Each wheel of a small rover needs a piece that joins it to its gearmotor. Distances run outward from the end of the gearbox's 12 mm boss.
- Motor shaft: 6 mm diameter, ending at 15.5 mm. One flat, 2.5 mm from the axis, runs from 1 mm to the end.
- Wheel: a hexagon pocket 12.1 mm across flats, from 34 to 38 mm, then a 12.1 mm round recess with its floor at 40 mm. The wheel seats on that floor.
- An M4 screw through the wheel pulls it on and reaches 9.2 mm past the floor.
- Torque 1.0 N m in both directions. The wheel's load acts 27 mm out: 20 N standing, 118 N in a knock.
- The wheel comes off often, the motor rarely.
- Damp soil; 80 a year.

Hexagon bar of 12 mm already has the drive's shape, so the part is sawn from it, then bored and tapped on the lathe. Brass C360 cuts freely and doesn't rust in the damp.

It is 39 mm long, which leaves 1 mm to the gearbox's fixed boss when it seats in the wheel. The 6 mm bore is 18 mm deep and takes 14.5 mm of shaft. Two M3 set screws, 4 and 10.5 mm from the inner end, both land on the flat. If they alone carry 1.0 N m at the edge of their 2 mm tips, each sees 1000 / (2 x 1) = 500 N, which the 3 mm of brass thread bears.

The outer end is turned to an 11.6 mm nose, 2.5 mm long, because the last part of the pocket is round. Behind it the hexagon's corners are chamfered to find the pocket. The M4 thread runs in from the nose, so the wheel comes off without touching the set screws.

The model, in CadQuery:

```python
"""Coupler. z = 0 is its inner end, 1 mm out from the end of the gearbox's boss; z runs outward."""

import math

import cadquery as cq

HEX = 12
COUPLER_L, COUPLER_BORE_L, COUPLER_NOSE, SET_SCREW, SET_SCREWS_Z = 39, 18, (11.6, 2.5), (3, 4), (4, 10.5)
SHAFT_D = 6

nose_d, nose_l = COUPLER_NOSE
profile = [
    (SHAFT_D / 2 + 0.4, 0), (HEX / 2, 0), (HEX / 2 + 1, 1), (HEX / 2 + 1, COUPLER_L - nose_l - 1), (HEX / 2, COUPLER_L - nose_l), (nose_d / 2, COUPLER_L - nose_l),
    (nose_d / 2, COUPLER_L - 0.5), (nose_d / 2 - 0.5, COUPLER_L), (2, COUPLER_L), (2, COUPLER_BORE_L), (SHAFT_D / 2, COUPLER_BORE_L), (SHAFT_D / 2, 0.4),
]
turned = cq.Workplane("XZ").polyline(profile).close().revolve(360, (0, 0, 0), (0, 1, 0))
set_screws = cq.Workplane("XZ").pushPoints([(0, z) for z in SET_SCREWS_Z]).circle(SET_SCREW[0] / 2).extrude(-HEX)

coupler = (
    cq.Workplane("XY")
    .polygon(6, HEX / math.cos(math.pi / 6))
    .extrude(COUPLER_L)
    .intersect(turned)
    .cut(set_screws)
)

result = coupler
```
